This piece joins four motors of a 13 g toy quadcopter and carries its flight electronics. Sizes are in mm from the midpoint of the rotors, x right as seen from the front, y rearward.

- Motor holders at (±17.5, ±17.5) need Ø7.6 openings in an edge 0.9 to 1.1 thick. Each has a key 0.8 wide, reaching 4.15 from its axis toward the midpoint.
- Cover stirrups: inner faces at x ±7.35, eyes 2.2 long at y 10.8. They may spread 0.45 and should stay lightly sprung.
- Cover toes fill x ±7.2 to ±8.25, y -10.5 to -8.5, then hook underneath as far as y -7.7.
- Switch pegs Ø0.8 at (±1.5, 12.1); cell conductors in Ø0.8 holes at (±5.6, 12.1); aerial wire Ø0.5 at (±4.5, -11.6).
- Motor leads are soldered underneath at (±11.45, ±14.5) and (±11.6, ±12.3).
- Loads: 0.08 N lift per rotor; 6.5 N up at one motor in a landing.
- 100,000 a year.

Structure and wiring can be one piece: a routed FR4 circuit board, 1.0 mm thick, a stock size in the middle of the holders' range.

Each arm is slotted, which saves about 0.2 g over the four and leaves two webs for the tracks. Together they are some 2.8 mm wide, so the landing gives 6.5 x 11.4 / (2.8 / 6) = 160 MPa in bending. FR4 breaks near 400 MPa along its fibres but at less across these slanting arms, so a drop test must confirm them.

Keyways 1.2 mm wide give each key 0.2 mm a side. The deck's rear edges stand at x ±7.5, so the stirrups stay sprung by 0.15 mm. Ears reach out to ±7.8, which uses the full 0.45 mm of spread. Ahead, the deck narrows to ±6.9 and clears the toes by 0.3 mm; the arm roots begin at y -8.3, over the hooks.

Inner corners at the ears have a 0.5 mm radius, for a 1 mm router. Peg holes are 0.9 mm and aerial holes 0.6 mm.

The model, in FreeCAD:

```python
"""Frame board."""

import math
import FreeCAD as App
import Part
from FreeCAD import Vector

ROTOR_PITCH = 35
ROTOR_XY = ROTOR_PITCH / 2
BOARD_T = 1.0
ARM_EDGE = [(13.7, 0), (14.6, 4.7), (17.2, 9.2), (19.1, 11.4), (21.0, 13.8), (22.9, 17.2), (23.6, 21.2), (23.0, 22.9), (21.3, 23.7),
            (16.4, 22.9), (12.5, 19.9), (10.6, 15.8), (10.7, 11.4), (10.1, 10.1), (9.4, 8.8), (9.0, 8.4), (8.4, 8.3)]
ARM_SLOT = [(10.2, 6.6), (11.7, 10.2), (13.7, 13.4), (17.0, 11.1), (15.0, 8.4), (13.4, 5.2)]
ARM_SLOT_R = 1.2
WAIST_HOLE_D, WAIST_HOLE_X, WAIST_HOLE_Y = 3.5, 10.5, 2.6
DECK_HALF, DECK_REAR, DECK_NOSE_HALF, DECK_FRONT, DECK_CORNER = 7.5, 14.0, 6.9, -13.7, -11.0  # under the canopy
SEAT_D = 7.6  # opening for a motor holder
KEY_W = 0.8
KEY_PLAY = 0.2
KEYWAY_R = 4.45
EAR_Y, EAR_L, EAR_OUT = 10.8, 1.5, 0.3  # the canopy's stirrups snap over these two ears
ROUTER_R = 0.5
SWITCH_AT = (0, 12.1)
SWITCH_PEG_HOLE = 0.9
SWITCH_PEG_PITCH = 3
CELL_HOLES, CELL_HOLE_D = [(-5.6, 12.1), (5.6, 12.1)], 0.8  # plus and minus
AERIAL_HOLES, AERIAL_HOLE_D = [(-4.5, -11.6), (4.5, -11.6)], 0.6

X_AXIS, Y_AXIS, Z_AXIS = Vector(1, 0, 0), Vector(0, 1, 0), Vector(0, 0, 1)


def line(a, b):
    return Part.LineSegment(Vector(*a), Vector(*b)).toShape()


def arc(a, b, c):
    return Part.Arc(Vector(*a), Vector(*b), Vector(*c)).toShape()


def filleted_arcs(points, r):
    """Two arcs through five points, the first bulging out of the board and the second into it, with a fillet between them."""
    start, middle_1, corner, middle_2, end = points
    circle_1 = arc(start, middle_1, corner).Curve
    circle_2 = arc(corner, middle_2, end).Curve
    c1, r1 = circle_1.Center, circle_1.Radius
    c2, r2 = circle_2.Center, circle_2.Radius

    # the fillet's centre is r outside the first circle and r inside the second
    dist = math.hypot(c2.x - c1.x, c2.y - c1.y)
    ux, uy = (c2.x - c1.x) / dist, (c2.y - c1.y) / dist
    along = ((r1 + r) ** 2 - (r2 - r) ** 2 + dist ** 2) / (2 * dist)
    across = math.sqrt((r1 + r) ** 2 - along ** 2)
    centres = [(c1.x + along * ux - s * across * uy, c1.y + along * uy + s * across * ux) for s in (-1, 1)]
    x, y = min(centres, key=lambda p: math.dist(p, corner))

    k1, k2, k = r1 / (r1 + r), r2 / (r2 - r), r / math.dist((x, y), corner)
    touch_1 = (c1.x + k1 * (x - c1.x), c1.y + k1 * (y - c1.y))
    touch_2 = (c2.x + k2 * (x - c2.x), c2.y + k2 * (y - c2.y))
    between = (x + k * (corner[0] - x), y + k * (corner[1] - y))
    return [arc(start, middle_1, touch_1), arc(touch_1, between, touch_2), arc(touch_2, middle_2, end)]


def with_mirrored(shapes, normal):
    """The shapes and their mirror images about the plane through the origin."""
    return shapes + [s.mirror(Vector(0, 0, 0), normal) for s in shapes]


def plate(edges):
    """A board-thick plate with the given outline."""
    wire = Part.Wire(Part.sortEdges(edges)[0])
    return Part.Face(wire).extrude(Vector(0, 0, BOARD_T))


def upright_edges(shape):
    return [e for e in shape.Edges if abs(e.CenterOfMass.z - BOARD_T / 2) < 0.01]


def corner_edges(shape, corners):
    """The upright edges at the given corners, on both sides of the board."""
    return [e for e in upright_edges(shape)
            if any(math.hypot(abs(e.CenterOfMass.x) - x, e.CenterOfMass.y - y) < 0.01 for x, y in corners)]


def hole(x, y, d):
    return Part.makeCylinder(d / 2, BOARD_T, Vector(x, y, 0))


def routed_board():
    """The routed outline of the airframe, with its slots and openings."""
    root_x, root_y = ARM_EDGE[-1]
    edges = [arc(*ARM_EDGE[k:k + 3]) for k in (0, 2, 4, 6, 8, 14)]
    edges += filleted_arcs(ARM_EDGE[10:15], 2 * ROUTER_R)
    edges = with_mirrored(with_mirrored(edges, X_AXIS), Y_AXIS)
    edges += [line((-root_x, y), (root_x, y)) for y in (-root_y, root_y)]
    arms = plate(edges)

    # deck, with the router's hollows at both ends of each ear
    ear_x = DECK_HALF + EAR_OUT
    router_x = DECK_HALF + ROUTER_R
    low = EAR_Y - EAR_L / 2 - ROUTER_R
    high = EAR_Y + EAR_L / 2 + ROUTER_R
    rise = math.sqrt(ROUTER_R ** 2 - (ROUTER_R - EAR_OUT) ** 2)
    turn = math.degrees(math.acos((ROUTER_R - EAR_OUT) / ROUTER_R))
    side = [
        line((DECK_NOSE_HALF, DECK_CORNER), (DECK_NOSE_HALF, 0)),
        line((DECK_NOSE_HALF, 0), (DECK_HALF, 0)),
        line((DECK_HALF, 0), (DECK_HALF, low)),
        Part.makeCircle(ROUTER_R, Vector(router_x, low, 0), Z_AXIS, 180 - turn, 180),
        line((ear_x, low + rise), (ear_x, high - rise)),
        Part.makeCircle(ROUTER_R, Vector(router_x, high, 0), Z_AXIS, 180, 180 + turn),
        line((DECK_HALF, high), (DECK_HALF, DECK_REAR)),
    ]
    edges = with_mirrored(side, X_AXIS)
    edges.append(line((-DECK_HALF, DECK_REAR), (DECK_HALF, DECK_REAR)))
    edges.append(arc((-DECK_NOSE_HALF, DECK_CORNER), (0, DECK_FRONT), (DECK_NOSE_HALF, DECK_CORNER)))
    deck = plate(edges)

    body = arms.fuse(deck).removeSplitter()
    deck_corners = [(DECK_HALF, DECK_REAR), (DECK_HALF, root_y), (DECK_NOSE_HALF, -root_y), (DECK_NOSE_HALF, DECK_CORNER)]
    body = body.makeFillet(ROUTER_R, corner_edges(body, deck_corners))

    slot = plate([
        arc(*ARM_SLOT[:3]),
        line(*ARM_SLOT[2:4]),
        arc(*ARM_SLOT[3:]),
        line(ARM_SLOT[-1], ARM_SLOT[0]),
    ])
    slot = slot.makeFillet(ARM_SLOT_R, upright_edges(slot))
    waist_hole = hole(WAIST_HOLE_X, WAIST_HOLE_Y, WAIST_HOLE_D)
    openings = with_mirrored(with_mirrored([slot, waist_hole], X_AXIS), Y_AXIS)

    keyway_w = KEY_W + 2 * KEY_PLAY
    keyway = Part.makeBox(KEYWAY_R, keyway_w, BOARD_T, Vector(0, -keyway_w / 2, 0))
    keyway = keyway.makeFillet(ROUTER_R, [e for e in upright_edges(keyway) if e.CenterOfMass.x > KEYWAY_R / 2])
    seat = hole(0, 0, SEAT_D).fuse(keyway).removeSplitter()
    # each keyway points to the middle of the board
    for x, y, angle in [(ROTOR_XY, ROTOR_XY, 225), (-ROTOR_XY, ROTOR_XY, 315), (-ROTOR_XY, -ROTOR_XY, 45), (ROTOR_XY, -ROTOR_XY, 135)]:
        opening = seat.copy()
        opening.Placement = App.Placement(Vector(x, y, 0), App.Rotation(Z_AXIS, angle))
        openings.append(opening)

    return body.cut(openings)


holes = [hole(x, y, CELL_HOLE_D) for x, y in CELL_HOLES]
holes += [hole(x, y, AERIAL_HOLE_D) for x, y in AERIAL_HOLES]
holes += [hole(SWITCH_AT[0] + dx, SWITCH_AT[1], SWITCH_PEG_HOLE) for dx in (-SWITCH_PEG_PITCH / 2, SWITCH_PEG_PITCH / 2)]

result = routed_board().cut(holes)
Part.show(result)
```
